One end of a hydraulic tank must both close it and hold it up above a machine's deck. Taking the deck's top and the tank's centreline as datum, the tank's shell reaches from 187 to 662 mm up and 128 mm to each side, with a further 4 mm of back plate on one side. A 52 mm suction hose runs lengthwise under the tank, 70 mm above the deck on the centreline, and must not rub when the pump rocks on its mounts. A drain line enters this end 412 mm up, through an M22 port in a boss that is welded on outside. The full tank weighs about 150 kg, rests on two such ends and shakes with the machine; 80 are built a year.

One bent plate can be wall, leg and foot, which saves a bracket and its welds. I use 6 mm S235, cut by laser and bent once at the deck. The 60 mm foot points away from the tank, so its two M10 bolts can be reached from above.

The wall is 272 mm wide and stands past the shell all round, which leaves an edge for the weld. The back plate sets this width. A wall that reached 134 mm from the centreline would stand only 2 mm past that plate, and with a corner of 10 mm radius not at all at the plate's top corner, which is too little for an oil-tight fillet. At 136 mm, with top corners of 4 mm radius, the weld has 4 mm there. Both sides are alike, so the blank can't be bent the wrong way round. Below the tank the wall narrows to a 196 mm leg. A 92 mm hole there gives the hose 20 mm all round and leaves 52 mm of leg on each side.

If the machine jerks with 1 g, each leg takes 735 N over 187 mm. Held at both ends it bends with 69 N m, or 58 MPa. A 24 mm hole opens the drain port.

CAD program (FreeCAD, mm):

```python
"""Tank rear. The deck's top is at z = 758, the tank's centreline at y = 0 and the end of its shell at x = 0. The back plate is on the +y side."""

import math
import FreeCAD as App
import Part
from FreeCAD import Vector


def grid(xs, ys):
    return [(x, y) for x in xs for y in ys]


def both_ends(half):
    """An outline that is symmetric about y, from its half at +x."""
    return half + [(-x, y, r) for x, y, r in reversed(half)]


THROUGH = 2000  # the reach of a cut that goes through all
CLEAR = {3: 3.2, 4: 4.5, 6: 6.6, 8: 9, 10: 11, 12: 13.5, 16: 17.5, 20: 22}
PEDESTAL_TOP = 658
FLANGE_T = 25
RING_SEAT = 3
RING_Z = PEDESTAL_TOP + FLANGE_T - RING_SEAT
RING_H = 46
RING_STEP = 10
DECK_T = 25
DECK_Z = RING_Z + RING_STEP + RING_H - RING_SEAT + DECK_T
MOTOR_HEIGHT = 200
MOUNT_H = 40
TANK_HALF = 128
TANK_Z = (945, 1420)
TANK_END_T = 6
TANK_FOOT_BOLTS = grid([40], (-55, 55))
TANK_PORT = 22
PUMP_DRAIN_AT = (0, 1170)
PUMP_Z, PUMP_PAD = DECK_Z + MOUNT_H + MOTOR_HEIGHT, 98
PUMP_PORTS = {"Suction": (1, 38, 12, (35.7, 69.9), 16, 48, 72, 135), "Delivery": (-1, 25, 10, (26.2, 52.4), 14, 33, 54, 85)}
LEG_WINDOW = 92  # the suction hose passes the tank's rear leg with 20 of room all round


def rounded(corners):
    """The face inside corners (point, radius)."""
    runs, edges = [], []
    for (before, _), (corner, radius), (after, _) in zip(corners[-1:] + corners[:-1], corners, corners[1:] + corners[:1]):
        back = (before - corner).normalize()
        ahead = (after - corner).normalize()
        half = back.getAngle(ahead) / 2
        reach = radius / math.tan(half)
        start, end = corner + back * reach, corner + ahead * reach
        if radius:
            middle = corner + (back + ahead).normalize() * (radius / math.sin(half) - radius)
            runs.append((start, end, Part.Arc(start, middle, end).toShape()))
        else:
            runs.append((corner, corner, None))
    for (start, end, arc), following in zip(runs, runs[1:] + runs[:1]):
        if arc:
            edges.append(arc)
        edges.append(Part.LineSegment(end, following[0]).toShape())
    return Part.Face(Part.Wire(edges))


leg = 98
ports = [(LEG_WINDOW, (0, PUMP_Z - PUMP_PAD - PUMP_PORTS["Suction"][6])), (TANK_PORT + 2, PUMP_DRAIN_AT)]

# the tank lies toward -x, the foot toward +x
side = TANK_HALF + 10
top = TANK_Z[1] + 10
section = [
    (0, top, 0),
    (0, DECK_Z, 2 * TANK_END_T),
    (60, DECK_Z, 0),
    (60, DECK_Z + TANK_END_T, 0),
    (TANK_END_T, DECK_Z + TANK_END_T, TANK_END_T),
    (TANK_END_T, top, 0),
]
plate = rounded([(Vector(x, -side, z), r) for x, z, r in section]).extrude(Vector(0, 2 * side, 0))

# the wall stands 4 past the back plate, round its top corner too, for the weld
outline = both_ends([(leg, DECK_Z - 5, 0), (leg, 850, 30), (TANK_HALF + 8, TANK_Z[0] - 15, 20), (TANK_HALF + 8, TANK_Z[1] + 4, 4)])
plate = plate.common(rounded([(Vector(-THROUGH, y, z), r) for y, z, r in outline]).extrude(Vector(2 * THROUGH, 0, 0)))

holes = [Part.makeCylinder(CLEAR[10] / 2, 2 * THROUGH, Vector(x, y, -THROUGH)) for x, y in TANK_FOOT_BOLTS]
for size, (y, z) in ports:
    holes.append(Part.makeCylinder(size / 2, 2 * THROUGH, Vector(-THROUGH, y, z), Vector(1, 0, 0)))
for hole in holes:
    plate = plate.cut(hole)

result = plate.removeSplitter()
Part.show(result)
```
